- Holds the pin that ends a platform's swing at both stations.
- Drawn upside down. Datum: the point on the platform's top face under the pin's centre, 54 mm from the swivel axis; y runs along the swing.
- Pin: stainless dowel, 6 x 16 mm, upright, its foot on the platform's face. It may not loosen or lean.
- Stops: fixed round noses, Ø10, meet the pin from either side along y, between 7.5 and 16 mm above the face. Each then stands over the face beside the pin, so nothing else there may be higher than 7 mm.
- Push: up to 35 N each way, held for as long as the platform waits.
- Platform: aluminium sheet, 2.5 mm, too thin to hold the pin itself. Fasteners can come from below.
- Free area on it: 16 mm wide, from y = -10 to 62.
- Needed: 150 a year.

A 6 mm plate grips the pin over one full diameter and stays 1.5 mm under the nose that stands over it. Stainless 304 holds a pressed dowel without wearing loose. Pin and dowel seats are cut 0.02 mm under size, in one set-up with the thread, after the laser has cut the outline.

The dog is a strip 14 mm wide and 67 mm long, laid along the swing. Its M5 thread sits 53 mm from the pin, almost on the line of the push, so the push hardly tries to turn the dog. A 3 mm dowel at (-3, 32) sets its angle to about 1°.

The screw also keeps the pin upright. The push acts about 12 mm above the sheet: 35 N x 12 mm = 0.4 N m. At worst it tips the dog about the end 7 mm past the screw and pulls the screw with 60 N, which is little for an M5. Corners are rounded to 3 mm.

The part in CadQuery (millimetres):

```python
"""Stop dog. Its origin lies under the stop pin; the stops push along its length."""

import cadquery as cq

CORNER_R = 3
STOP_PIN_D = 6
DOG_W = 14
DOG_T = 6
DOG_SCREW_Y = 53
DOG_DOWEL_AT = (-3, 32)
DOG_M = 5
DOWEL_D = 3
SEAT_GRIP = 0.02  # the seats of the pressed pin and dowel are so much under size
DOWEL_SEAT_D = DOWEL_D - SEAT_GRIP

dog = (
    cq.Workplane("XY")
    .center(0, DOG_SCREW_Y / 2)
    .rect(DOG_W, DOG_SCREW_Y + DOG_W)
    .extrude(DOG_T)
    .edges("|Z")
    .fillet(CORNER_R)
)
dog = (
    dog.cut(cq.Workplane("XY").circle((STOP_PIN_D - SEAT_GRIP) / 2).extrude(DOG_T))
    .cut(cq.Workplane("XY").center(0, DOG_SCREW_Y).circle(DOG_M / 2).extrude(DOG_T))
    .cut(cq.Workplane("XY").center(*DOG_DOWEL_AT).circle(DOWEL_SEAT_D / 2).extrude(DOG_T))
)

result = dog
```
